- Holds a tilting motor ahead of a drone's right wing.
- Datum: mouth of the wing's socket, on the arm's centreline.
- Socket: 20.2 mm wide, 15.2 high, 18.5 deep. Two upright M3 bolts cross it 10 mm in, 7 mm to each side. A 7 mm thick ring sits between mouth and arm.
- A 10 x 10 mm carbon tube with 1 mm walls, 61 mm long, is glued inside, from 18 mm behind the datum.
- The motor's cradle pivots 126 mm ahead. Its cheeks are 22.4 mm apart, and turn on ball bearings, which an M3 axle clamps against the ends of a 4.5 mm steel spacer, 22 mm long, glued in the arm. It swings from level to 105° up, and needs a stop at each end. Level, its plate lies 14 mm ahead of the pivot.
- A 23 x 12 mm micro servo lies 35 mm behind the pivot, shaft inboard.
- Three 2.3 mm motor leads and the servo's lead run inside. The servo's lead has a plug and socket there, together 22 x 10.5 x 4 mm, which come out through the servo's pocket.
- Thrust 13.9 N at the pivot.
- 60 a year; outdoors.

Thrust at the pivot bends the arm most where it enters the wing: 13.9 x 126 = 1,750 N mm. The carbon tube alone takes that at 18 MPa, so the PA12 round it can be light.

The spigot is 20 x 15 mm, and the bolts pass on both sides of the tube. Ahead of it the arm is an eight-sided section, 21 x 20 mm. It is hollowed round the tube and in front of it to walls of 1.3 mm at the sides and 2.2 mm above and below, less at the shallow grooves outside. A solid land grips the tube's front end.

The servo drops into a pocket from the inboard side, and a blister covers its foot. The motor's leads leave the arm below the servo and pass under the pivot.

The tongue is 21 mm wide, which leaves 0.7 mm beside each cheek. Its nose, 13.5 mm ahead of the pivot, stops the cradle just below level; the neck stops it at the other end.

The arm is printed in powder on its side, with the layers along it. The spacer's bore is drilled to 4.6 mm.

CAD program (CadQuery, mm):

```python
"""Arm right. x runs forward; the origin is on the arm's centreline, 1 mm inside the mouth of the wing's socket."""

import math
import cadquery as cq

FAR = 700                        # beyond every piece


def block(x=(-FAR, FAR), y=(-FAR, FAR), z=(-FAR, FAR)):
    size = [max(r) - min(r) for r in (x, y, z)]
    return cq.Workplane("XY", origin=(min(x), min(y), min(z))).box(*size, centered=False)


def about(middle, width):
    return middle - width / 2, middle + width / 2


PUSH, SLIDE = 0.2, 0.3           # play of printed seats that are glued, and that slide or turn
BOOM = 10
ARM_ROOT_X, SPIGOT = 1, (18, 20, 15)       # spigot of the arm: length, width, height
ARM_BOLT = (-9, 7)               # x, distance from the middle
M3_CLEAR = 3.4
PILOT = 1.7                      # for 2.2 tapping screws
SERVO_X, SERVO_WIDE, SERVO_Z = (-6, 17), 12, (-16, 6)
SERVO_LUGS = (-10.5, 21.5)
SERVO_HOLES = (-8.3, 19.3)

ARM_WIDE, ARM_HIGH, ARM_CHAMFER = 21, 20, 4
FLANGE_X = (ARM_ROOT_X, 8)
ARM_TUBE = (-17, 44)             # carbon core of the arm
TILT_SERVO_X = 92
TILT_X = 127
TILT_SERVO_Y = -2.2              # its shaft points inboard
TILT_SCREWS = (-9.8, SERVO_HOLES[1])            # the rear one stands out in its lug's slot, behind the groove for the lead
TILT_LEAD_Y, TILT_GROOVE, TILT_TUNNEL = 6.9, (1.6, 4.6), (4.6, 11.1)
KEEL_X, NECK_X, NECK_TOP, TONGUE_R = 69, 106, 9, 9
SPACER_BORE = 4.6
LEAD_WIDE = 7.2
LEAD_WAY = [(67, -4), (78, -4), (82, -7.1), (114, -7.1), (114, -12.2), (75.5, -12.2), (67, -5)]
ARM_POCKETS, ARM_HOLLOW = ((10, 37), (44, 78.6)), (18.4, 15.6, 2.4)      # round the core, and ahead of it; width, height, chamfer
BLISTER = (97.5, 29, 15.4)       # over the servo's foot: x, length, height
FLUTES, FLUTE_D = (-4.2, 0, 4.2), 2.6
STOP_NOSE = 13.5                 # stops the cradle just below level, from the pivot


def across(x, z=0):
    return cq.Workplane("YZ", origin=(x, 0, z))


def octagon(wide, high, c):
    w, h = wide / 2, high / 2
    return [(w, h - c), (w - c, h), (c - w, h), (-w, h - c), (-w, c - h), (c - w, -h), (w - c, -h), (w, c - h)]


def pivot_rod(d, length):
    return cq.Workplane("XZ").center(TILT_X, 0).circle(d / 2).extrude(length / 2, both=True)


def make_arm_left():
    """Its spigot enters the arm root, and the two arm bolts pass through it."""
    x0, side = FLANGE_X[1], ARM_WIDE / 2
    (long, wide, high), (bolt_x, bolt_y) = SPIGOT, ARM_BOLT

    def servo(span, more):
        return TILT_SERVO_X + span[0] - more, TILT_SERVO_X + span[1] + more

    case = servo(SERVO_X, 0.15)

    piece = (
        across(x0).rect(wide, high).extrude(-(x0 - ARM_ROOT_X + long))
        .edges("|X").fillet(2.9)
        .faces("<X").edges().chamfer(0.5)
    )
    piece = piece.union(across(x0).polyline(octagon(ARM_WIDE, ARM_HIGH, ARM_CHAMFER)).close().extrude(NECK_X + 7 - x0))

    # tongue, with its stop
    reach = TONGUE_R / math.hypot(STOP_NOSE, 5)
    tongue = (
        cq.Workplane("XZ")
        .moveTo(NECK_X, NECK_TOP)
        .lineTo(NECK_X, -TONGUE_R)
        .lineTo(TILT_X + STOP_NOSE, -TONGUE_R)
        .lineTo(TILT_X + STOP_NOSE, -5)
        .lineTo(TILT_X + STOP_NOSE * reach, -5 * reach)
        .threePointArc((TILT_X + TONGUE_R, 0), (TILT_X, NECK_TOP))
        .close()
        .extrude(side, both=True)
    )
    piece = piece.union(tongue).cut(block((NECK_X, FAR), z=(NECK_TOP, FAR)))

    blister = (
        cq.Workplane("XZ").center(BLISTER[0], 0).rect(*BLISTER[1:])
        .extrude(-(TILT_SERVO_Y - SERVO_Z[0] + 1.4))
        .edges("|Y").fillet(2.5)
    )
    # keel over the lead
    keel = across(KEEL_X).polyline([(6, -9), (4, -13.5), (-4, -13.5), (-6, -9)]).close().extrude(NECK_X + 7 - KEEL_X)
    piece = piece.union(blister).union(keel)

    # The socket of a square tube along x, with a lead-in.
    tube = BOOM + PUSH
    lead_in = across(ARM_TUBE[0]).rect(tube + 0.8, tube + 0.8).workplane(offset=0.4).rect(tube, tube).loft(ruled=True)
    piece = piece.cut(lead_in).cut(block((ARM_TUBE[0], ARM_TUBE[1] + 1), about(0, tube), about(0, tube)))
    for start, end in ARM_POCKETS:
        piece = piece.cut(across(start).polyline(octagon(*ARM_HOLLOW)).close().extrude(end - start))

    # the bolts pass on both sides of the core
    bolts = (
        cq.Workplane("XY").pushPoints([(bolt_x, bolt_y), (bolt_x, -bolt_y)])
        .circle(M3_CLEAR / 2).extrude(high, both=True)
    )
    piece = piece.cut(bolts).cut(block(about(bolt_x, M3_CLEAR), (-bolt_y, bolt_y), about(0, tube)))

    for span, top in (((x0, NECK_X), ARM_HIGH / 2), ((NECK_X, TILT_X), NECK_TOP)):        # seam along its back and its tongue
        piece = piece.cut(block(span, about(0, 1), (top - 0.6, FAR)))
    flutes = (
        across(x0, -ARM_HIGH / 2 - 0.3).pushPoints([(y, 0) for y in FLUTES])
        .circle(FLUTE_D / 2).extrude(KEEL_X - 1 - x0)
    )
    piece = piece.cut(flutes)

    piece = piece.cut(cq.Workplane("XZ").polyline(LEAD_WAY).close().extrude(LEAD_WIDE / 2, both=True))
    piece = piece.cut(block((ARM_POCKETS[1][1] - 1, case[0]), about(TILT_LEAD_Y, TILT_TUNNEL[0]), about(0, TILT_TUNNEL[1])))
    piece = piece.cut(block((case[0] - TILT_GROOVE[0], case[0]), (-FAR, TILT_LEAD_Y), about(0, TILT_GROOVE[1])))
    piece = piece.cut(block(case, (-FAR, TILT_SERVO_Y - SERVO_Z[0] + 0.2), about(0, SERVO_WIDE + SLIDE)))
    lugs = servo((TILT_SCREWS[0] - 2.2, SERVO_LUGS[1]), 0.2)
    piece = piece.cut(block(lugs, (-FAR, TILT_SERVO_Y), about(0, SERVO_WIDE + SLIDE)))
    screws = (
        cq.Workplane("XZ", origin=(TILT_SERVO_X, TILT_SERVO_Y, 0))
        .pushPoints([(x, 0) for x in TILT_SCREWS])
        .circle(PILOT / 2).extrude(-5.5)
    )
    piece = piece.cut(screws)

    hub = pivot_rod(7, 10)                                         # the lead's loop swings round it
    loop = block((TILT_X - 11, FAR), about(0, LEAD_WIDE)).cut(hub).cut(block((-FAR, TILT_X), z=(0, FAR)))
    piece = piece.cut(loop)
    piece = piece.cut(block((NECK_X + 7, TILT_X), about(0, LEAD_WIDE), (-FAR, -7.2)))
    return piece.cut(pivot_rod(SPACER_BORE, 40))


left = make_arm_left()

result = left.mirror("XZ")
```
